At the entry of a stamping die, two strip guides stick out 25 mm past the end of the die plate, with nothing under them. A part is needed there to carry the incoming strip and bring a new end up to feed height.

Datum: die face, strip's centre line, y against the feed.
- Die plate ends at y = 155; guides end at y = 180 and reach out to x = ±22. Their undersides are at die-face level.
- Strip: brass, 20 x 0.5 mm, pushed in by hand when threading. The guide walls are 20.2 mm apart.
- Feed height: 2.5 mm above the die face. The guides' lips are 3.5 mm above it.
- Left guide: 4.5 mm clearance hole at (-17, 169). Right guide: a 3 mm dowel projects down at (17, 169).

The load is only the strip. One per die, 20 a year.

I hang a flat block under both guides, 44 x 24.8 x 5 mm, its top at die-face level and its inner end 0.2 mm short of the die plate. One M4 thread at the left and a 3.01 mm slip hole for the dowel at the right hold it, and it ties the two guide ends together. The dowel has less than 0.01 mm of play in its hole: in a block drawn right up to the die plate, an inner end a few hundredths too long would keep the hole off the dowel. The gap lets the dowel alone place the block along the strip.

A flat top would leave the strip 2.5 mm too low, so a ramp stands on it. It rises 2.5 mm over 7 mm from the outer end, about 20 degrees, which a strip pushed by hand will climb. A 3 mm crest follows, then the same slope down. With the strip on the crest, 0.5 mm is left under the lips. The ramp is 20 mm wide, which fits between the walls with 0.1 mm a side.

The load is slight, so C45 stays soft. The block is milled and ground, and the two slopes are cut by wire.

The model, in CadQuery:

```python
"""Strip support. z = 0 is its underside, and the die face is at z = 5."""

import cadquery as cq

PLATE_L = 310
STRIP_W = 20
LIFT = 2.5
GUIDE_X = 22
GUIDE_SCREW_X = 17
GUIDE_R = 0.5
GUIDE_END = 180
SUPPORT_T, SUPPORT_Y = 5, 169
SUPPORT_GAP = 0.2  # to the die plate, so that the dowel alone places the block along the strip
RAMP_L, CREST_L = 7, 3  # the entry support rises to the feed line
SMALL_SLIP = 3.01

RAMP = [(GUIDE_END - back, SUPPORT_T + up) for back, up in ((0, 0), (RAMP_L, LIFT), (RAMP_L + CREST_L, LIFT), (2 * RAMP_L + CREST_L, 0))]


def make_exit_support():
    return (
        cq.Workplane("XY", origin=(0, PLATE_L / 2 + SUPPORT_GAP, 0))
        .box(2 * GUIDE_X, GUIDE_END - PLATE_L / 2 - SUPPORT_GAP, SUPPORT_T, centered=(True, False, False))
        .edges("|Z")
        .fillet(GUIDE_R)
        .faces(">Z")
        .workplane(origin=(0, 0, SUPPORT_T))
        .pushPoints([(-GUIDE_SCREW_X, SUPPORT_Y)])
        .hole(4)
        .faces(">Z")
        .workplane(origin=(0, 0, SUPPORT_T))
        .pushPoints([(GUIDE_SCREW_X, SUPPORT_Y)])
        .hole(SMALL_SLIP)
    )


ramp = cq.Workplane("YZ").polyline(RAMP).close().extrude(STRIP_W / 2, both=True)

result = make_exit_support().union(ramp)
```
